The rotating cup of a drone's outrunner motor carries the magnets and the propeller at up to 6,200 rpm, with 120 N of thrust and 3.4 N m, in spray; 3,000 are made a year. Depths run from its top face, on which the propeller's hub sits with two M4 screws 10.5 mm either side of the axis: a 73 mm magnet ring lies from 5 to 23 mm, and the pod's roof is at 28 mm. The coil ends reach up to 3.5 mm between radii of 22 and 31 mm, the 36 mm stator carrier and its upper bearing reach up to 7.5 mm, the 6.02 mm shaft is pressed in from above, and the cup bears on that bearing's inner ring through a washer 0.6 mm high.

Everything here must run true to one axis, so I turn the cup from 6061-T6 bar in two chuckings. It is 76 mm across with a 1.5 mm skirt, 27 mm deep, which leaves 1 mm over the pod's roof.

The coils decide the top. A 3 mm web clears them by 0.5 mm. Two M4 threads need more metal, so a 30 mm boss inside the ring of coils makes the centre 6 mm thick. At full torque each screw carries 3.4 N m / 21 mm = 162 N.

A 9 mm hub runs down to 6.9 mm, where it meets the washer. It also gives the pressed shaft that full length of 6 mm bore.

A step in the bore, 5 mm down, stops the magnet ring. The 2 mm ledge above it and the 4 mm of skirt below the magnets leave room for balancing resin in two planes.

CAD program (FreeCAD, mm):

```python
"""Motor bell. z runs up the motor's axis, and the top face lies on z = 40, so a depth d is at z = 40 - d."""

import FreeCAD as App
import Part
from FreeCAD import Vector

CARRIER_TOP = 32.5
SHAFT = 6
WAVE_H = 0.6
BELL_D, BELL_BORE, BELL_RIM, BELL_TOP, BELL_WEB, BELL_BOSS, BELL_BOSS_Z = 76, 73, 13, 40, 3, 30, 34
BELL_EDGE, BELL_HUB, BELL_HUB_Z, BELL_LEDGE = 2, 9, CARRIER_TOP + WAVE_H, BELL_BORE - 4
MAGNET_H, MAGNET_Z = 18, 17
HUB_SCREW_R = 10.5


def turned(profile):
    """A solid of revolution about z, from (radius, z) corners."""
    points = [Vector(r, 0, z) for r, z in profile]
    face = Part.Face(Part.makePolygon(points + points[:1]))
    return face.revolve(Vector(0, 0, 0), Vector(0, 0, 1), 360)


web, shoulder = BELL_TOP - BELL_WEB, MAGNET_Z + MAGNET_H
bell = turned([(SHAFT / 2, BELL_HUB_Z), (BELL_HUB / 2, BELL_HUB_Z), (BELL_HUB / 2, BELL_BOSS_Z), (BELL_BOSS / 2, BELL_BOSS_Z), (BELL_BOSS / 2, web), (BELL_LEDGE / 2, web),
               (BELL_LEDGE / 2, shoulder), (BELL_BORE / 2, shoulder), (BELL_BORE / 2, BELL_RIM + 0.4), (BELL_BORE / 2 + 0.4, BELL_RIM), (BELL_D / 2, BELL_RIM), (BELL_D / 2, BELL_TOP), (SHAFT / 2, BELL_TOP)])
rim = [e for e in bell.Edges
       if abs(e.CenterOfMass.z - BELL_TOP) < 1e-4 and e.Length > 3 * BELL_D]
bell = bell.makeFillet(BELL_EDGE, rim)
for x in (-HUB_SCREW_R, HUB_SCREW_R):  # M4
    bell = bell.cut(Part.makeCylinder(2, BELL_TOP - BELL_BOSS_Z, Vector(x, 0, BELL_BOSS_Z)))

result = bell
Part.show(result)
```
